Two long screws hold a switch's four decks and rear cover to its front housing. All depths are from the cover's rear face, where the screws go in.

- **Under the head:** a flat washer and a 5.6 mm lock washer, 1.5 mm together.
- **Passage:** a 3.2 mm bore to 11 mm deep, a 5 mm square channel to 90, then a funnel into another 3.2 mm hole.
- **Nut:** M3, held in the housing from 93 to 95.4 mm. The space beyond is free to 110 mm.
- **Behind the cover:** 16 mm free; tightened by hand with a screwdriver.
- **Load:** the clamped parts weigh at most 650 g and overhang the housing, their middle 45 mm behind the joint. Tightening a terminal screw can add 2 N·m that tips them the same way. The joint's lower edge is 27 mm below the screws.
- **Environment:** damp, unheated cabinets.
- **Volume:** 100,000 a year.

Reach matters here more than strength. The overhanging weight and the wiring pull with (0.65 x 9.81 x 45 + 2,000) / 27 = 85 N on the pair, which is little for M3, so soft cold-heading steel will do.

Under the head the screw is 100 mm long. Less 1.5 mm of washers, its tip comes to 98.5 mm, 3.1 past the nut. The last 10 mm are threaded, which starts the thread 4.5 mm before the nut and leaves that much for drawing the stack together.

Stock M3 screws are shorter than this, and 100,000 a year justify making it. The head is formed cold on plain wire and the thread is rolled. Rolling raises the crests, so a 2.7 mm shank becomes a 3 mm thread without turning. The thinner shank also passes the 3.2 mm bores easily.

The head is 5.5 mm across, nearly as wide as the lock washer, and 2 mm high, with a 0.8 mm slot. Zinc plating protects it from the damp.

The part in OpenSCAD (millimetres):

```openscad
// Tie screw.

$fn = 96;

tie_d = 3;
tie_l = 100;
tie_thread = 10;
tie_shank = 2.7;
tie_head = 5.5;
tie_head_h = 2;
tie_slot = 0.8;
head_fillet = 0.4;
eps = 0.01;

// Half section of the screw, head up, underside of the head at z = 0
module profile() {
    polygon(concat(
        [
            [0, -tie_l],
            [tie_d / 2, -tie_l],
            [tie_d / 2, -tie_l + tie_thread],
            [tie_shank / 2, -tie_l + tie_thread],
            [tie_shank / 2, 0],
            [tie_head / 2, 0]
        ],
        [for (i = [0 : 24])
            let (a = i * 90 / 24)
            [tie_head / 2 - head_fillet + head_fillet * cos(a),
             tie_head_h - head_fillet + head_fillet * sin(a)]],
        [[0, tie_head_h]]
    ));
}

difference() {
    rotate_extrude() profile();

    // Screwdriver slot
    translate([-tie_head / 2 - eps, -tie_slot / 2, tie_head_h - tie_slot])
        cube([tie_head + 2 * eps, tie_slot, tie_slot + eps]);
}
```
